This is the shell of a tether plug for a sewer crawler, 300 a year, pulled with up to 3 kN and sealed to 10 m of water. Counting back from the vehicle's mounting face, it enters a socket bored 18 mm from 3 to 9.8 mm and 20 mm up to its end at 20, with a slot for a 3 mm key; a screwed collar with a 21.2 mm hole pulls it in by a shoulder at 24. It holds a contact insert 11 mm across from 3 to 13 mm, with a 13.4 mm rim from 10 on, which is soldered before the shell goes over it and then potted. A 2.45 mm lug along the insert, 5.4 mm off its axis on the key's side, clocks it in the shell. At the rear a 14 mm stem enters from 62 to 44 mm and must swivel 45 degrees each way; it has a groove 3.1 mm wide and 2.4 mm deep at 54 mm, and stop notches at 47. A rubber boot covers the shell from 31.5 to 59 mm.

Since the wires are soldered first, the shell has to slide on from the front and be closed by pins. It is turned from 303 stainless bar, 25 mm across at the collar's shoulder and 21 mm behind it.

Two 3 mm pins cross the bore 6.2 mm off the axis and run in the stem's groove, so the stem turns but can't pull out. Each lies partly in the bore's wall, so it would be cut lengthwise, over about 30 mm2, and 3 kN gives 3000 / (2 x 30) = 50 MPa. Two 4 mm pins at 47 mm stop the swivel before the wires are overtwisted.

The nose follows the socket's two steps. An O-ring sits on the 18 mm step, and a pressed-in key on the 20 mm step takes the cable's twist. The key enters 9 mm before the plug is home, so the contacts are lined up before they touch. A 2.5 mm hole at 35 mm lets the resin in behind the insert.

The part in CadQuery (millimetres):

```python
"""Plug body. It slides over the contact insert once that is soldered. Its key takes the tether's twist. On the way in, the key enters 9 mm from home, the collar's thread 6 and the contacts 3.5."""

import cadquery as cq

DOWEL_PRESS = 0.02
SLIP = 0.05
GLUE_GAP = 0.1
GLAND = {1: (1.4, 0.75), 1.5: (2, 1.15)}  # O-ring cord: width and depth of its groove
KEY = 3
KEY_IN_SHAFT = 1.8
PLUG_KEY_L = 8
LUG_D = 2.5
INSERT_L = 10
MATING = 3
TIP_D = 18
NOSE_FROM = 10
NOSE_D = 20
BARREL_END = 20
PLUG_KEY_AT = 14.8
PLUG_D, PLUG_SHOULDER, PLUG_END = 21, 24, 62
STEM_D = 14
STEM_FROM = 44
SWIVEL_PIN_D = 3
SWIVEL_PIN_AT = 54
SWIVEL_PIN_X = 6.2
STOP_PIN_D = 4
STOP_PIN_AT = 47
FILL_HOLE_D = 2.5
FILL_HOLE_AT = 35
PLUG_INSERT_D = 11
INSERT_RIM_D = 13.4
INSERT_RIM_L = 3
PLUG_LUG_R = 5.4
PLUG_ROOM = INSERT_RIM_D + GLUE_GAP


def ring_groove(r, at, cord):
    width, depth = GLAND[cord]
    start = at - width / 2
    return (r, start), (r - depth, start), (r - depth, start + width), (r, start + width)


PLUG_SEAL_AT = MATING + 3
INSERT_RIM_AT = MATING + INSERT_L - INSERT_RIM_L


def plug_body_blank():
    r, tip, nose, front = PLUG_D / 2, (TIP_D - SLIP) / 2, (NOSE_D - SLIP) / 2, MATING + 0.2
    seat = (PLUG_INSERT_D + GLUE_GAP) / 2
    stem = STEM_D / 2
    points = [
        (seat, front),
        (tip - 0.6, front),
        (tip, front + 0.6),
        *ring_groove(tip, PLUG_SEAL_AT, 1.5),
        (tip, NOSE_FROM),
        (nose - 0.3, NOSE_FROM),
        (nose, NOSE_FROM + 0.3),
        (nose, BARREL_END),
        (12.5, BARREL_END),
        (12.5, PLUG_SHOULDER),
        (r, PLUG_SHOULDER),
        (r, PLUG_END - 0.5),
        (r - 0.5, PLUG_END),
        (stem + 0.6, PLUG_END),
        (stem, PLUG_END - 0.6),
        (stem, STEM_FROM),
        (PLUG_ROOM / 2, STEM_FROM),
        (PLUG_ROOM / 2, INSERT_RIM_AT),
        (seat, INSERT_RIM_AT),
    ]
    return cq.Workplane("XZ").polyline(points).close().revolve(360, (0, 0, 0), (0, 1, 0))


# A round-ended seat on the -x side
key_seat = (
    cq.Workplane("YZ", origin=(-(NOSE_D / 2 - KEY_IN_SHAFT), 0, PLUG_KEY_AT))
    .slot2D(PLUG_KEY_L, KEY - DOWEL_PRESS, 90)
    .extrude(-KEY)
)
lug_hole = (
    cq.Workplane("XY", origin=(-PLUG_LUG_R, 0, INSERT_RIM_AT))
    .circle(LUG_D / 2)
    .extrude(-INSERT_L)
)
# the boot covers these holes and keeps the pins in
swivel_pin_holes = (
    cq.Workplane("XZ")
    .pushPoints([(s * SWIVEL_PIN_X, SWIVEL_PIN_AT) for s in (1, -1)])
    .circle((SWIVEL_PIN_D - DOWEL_PRESS) / 2)
    .extrude(PLUG_D, both=True)
)
stop_pin_hole = (
    cq.Workplane("XZ", origin=(0, 0, STOP_PIN_AT))
    .circle((STOP_PIN_D - DOWEL_PRESS) / 2)
    .extrude(PLUG_D, both=True)
)
fill_hole = (
    cq.Workplane("XZ", origin=(0, 0, FILL_HOLE_AT))
    .circle(FILL_HOLE_D / 2)
    .extrude(-PLUG_D)
)

result = (
    plug_body_blank()
    .cut(key_seat)
    .cut(lug_hole)
    .cut(swivel_pin_holes)
    .cut(stop_pin_hole)
    .cut(fill_hole)
)
```
